Two of these hold a prosthetic hand's cuff on the forearm, and the wearer tightens them with the other hand. Each passes under a cuff of 32 mm outside radius and round a fixed bar on either side. Seen from the forearm's axis, the thumb side's bar is 4.5 mm thick, 36.8 mm out and 48° from the top; the other is 3 mm thick, 35.3 mm out and 40° from the top. The gaps under the bars are 2.5 and 1.8 mm, and the slots are 31 mm wide. A tab of hook tape, 1 mm thick, goes under the free end. A hard grip lifts the cuff with 69 N, about 35 N in each side of the strap. Sweat and rain reach it. Yearly need: 600.

Loop tape, 30 mm wide and 1.5 mm thick, passes the 31 mm slots and the 1.8 mm gap. Its loops face outward, so the hook tab can grip anywhere along the standing part and the strap needs no buckle.

On the little finger's side the tape folds round the thin bar and runs back 35°, about 21 mm, for a permanent seam. On the thumb side it runs back 100°, about 62 mm, which gives the hook tab its length and leaves room to adjust. The whole strap is about 292 mm long, cut straight across. At 35 N the tape carries 35 / (30 × 1.5) = 0.8 MPa, so width is there for comfort and not for strength.

The model, in build123d:

```python
"""Strap. Loop tape, loops outward: sewn round the little finger side's bar, drawn tight round the other and held by its hook tab."""

import math
from build123d import *

CUFF_R = 32
STRAP_W = 30
STRAP_T = 1.5
STRAP_FLAT = 1.2
STRAP_ENDS = {1: (61, 2.25, 2.5, 100), -1: (47, 1.5, 1.8, 35)}  # drawn tight and hooked down on the thumb side, sewn on the other
HOOK_T = 1


def strap_rise(side):
    """The straight from where a strap leaves the cuff to its bar."""
    _, bar, room, _ = STRAP_ENDS[side]
    return math.sqrt((CUFF_R + room + bar) ** 2 - (CUFF_R + STRAP_T + bar) ** 2)


def strap_course(side):
    """The strap's middle line from under the forearm, round the bar on one side and back onto itself: (radius, turn, straight after it)."""
    (leaves, bar, _, tail), rise = STRAP_ENDS[side], strap_rise(side)
    inner, fold, outer = CUFF_R + STRAP_T / 2, bar + STRAP_T / 2, CUFF_R + 1.5 * STRAP_T + (HOOK_T if side > 0 else 0.15)
    reach = math.hypot(inner + fold, rise)
    back = math.degrees(math.acos((outer - fold) / reach) - math.asin(rise / reach))
    return [(inner, 180 - leaves, rise), (fold, -180 - back, math.sqrt(reach**2 - (outer - fold) ** 2)), (outer, -tail, STRAP_FLAT)]


line = []
for side in STRAP_ENDS:
    at, way = Vector(0, 0, -CUFF_R - STRAP_T / 2), Vector(0, side, 0)
    for radius, turn, straight in strap_course(side):
        centre = at + way.rotate(Axis.X, side * 90) * math.copysign(radius, turn)
        arc = [centre + (at - centre).rotate(Axis.X, side * turn * share) for share in (0, 0.5, 1)]
        way = way.rotate(Axis.X, side * turn)
        at = arc[-1] + way * straight
        line += [Edge.make_three_point_arc(*arc), Edge.make_line(arc[-1], at)]
with BuildPart() as strap:
    with BuildSketch(Plane(at, x_dir=(1, 0, 0), z_dir=way)):
        Rectangle(STRAP_W, STRAP_T)
    sweep(path=Wire(line))

result = strap.part
```
